The desk of a music stand tilts about an M5 bolt and has to lock at steps of 15 degrees or less, one of them with the desk 33 degrees back from upright. This ring is the female half of the lock; a male half in glass-filled nylon will be shaped to match. It sits in a moulded cheek that offers a pocket up to 24 mm across, and from the pocket's floor to the shoulder of the male half is 5.7 mm, of which 0.5 mm must stay free for wear. The locked joint carries 2 N m. A wing nut on the bolt (0.8 mm pitch) clamps it with 500 to 1,500 N and should free it within two turns. A spring, 8.4 mm across, sits round the bolt and pushes against the ring to part the halves. 60,000 a year are needed.

Teeth on a cone suit a joint that is pulled together along its bolt: they centre themselves, and they leave the mould without side cores.

There are 36 teeth, so steps are 10 degrees. They are 0.6 mm deep, on a cone that narrows from 9.5 to 6.8 mm radius over 4 mm. Pulling the halves 0.9 mm apart clears them, a little over one turn of the nut.

At a mean radius of 8 mm, 2 N m is 250 N round the ring. On these flanks it tries to part the halves with about 230 N, friction ignored, less than half of the lightest clamp.

The ring is injection moulded in acetal, which runs well against nylon. Its 22 mm rim is pressed into the cheek, and four keys, 2 mm wide and 0.9 mm high, take the torque. A 1.2 mm floor with a 5.5 mm bolt hole gives the spring its seat. The total height of 5.2 mm leaves the 0.5 mm for wear.

The model, in FreeCAD:

```python
"""Cone ring. The origin is in the mouth, x points to the back of the desk, and y runs up the desk. Rim and keys are pressed into the cheek, which backs them against the cone."""

import FreeCAD as App
import Part
from FreeCAD import Vector
from math import cos, radians, sin

TILT = 33  # the desk's lean from upright at which the teeth mesh with a male half that has a tooth pointing straight up
TEETH, TOOTH, CONE_R, CONE_TIP_R, CONE_H = 36, 0.6, 9.5, 6.8, 4
RING_D, RING_FLOOR, KEY_W, KEY_H, KEYS = 22, 1.2, 2, 0.9, 4
BOLT_HOLE = 5.5


def toothed_cone(phase=0):
    """From its foot at z = 0 to its tip below."""
    star = [(CONE_R - TOOTH * (i % 2), radians(phase + 180 * i / TEETH)) for i in range(2 * TEETH)]
    foot, tip = (
        [Vector(size * r * cos(a), size * r * sin(a), z) for r, a in star]
        for size, z in ((1, 0), (CONE_TIP_R / CONE_R, -CONE_H))
    )
    return Part.makeLoft(
        [Part.makePolygon(foot + foot[:1]), Part.makePolygon(tip + tip[:1])],
        True,  # solid
        True,  # ruled
    )


height = CONE_H + RING_FLOOR
ring = Part.makeCylinder(RING_D / 2, height, Vector(0, 0, -height))
key = Part.makeBox(2 * KEY_H, KEY_W, height, Vector(RING_D / 2 - KEY_H, -KEY_W / 2, -height))
keys = [
    key.rotated(Vector(0, 0, 0), Vector(0, 0, 1), (180 + 360 * i) / KEYS)
    for i in range(KEYS)
]
bolt_hole = Part.makeCylinder(BOLT_HOLE / 2, height + 2, Vector(0, 0, -height - 1))

result = (
    ring.multiFuse(keys).removeSplitter()
    .cut(toothed_cone(TILT))
    .cut(bolt_hole)
)
Part.show(result)
```
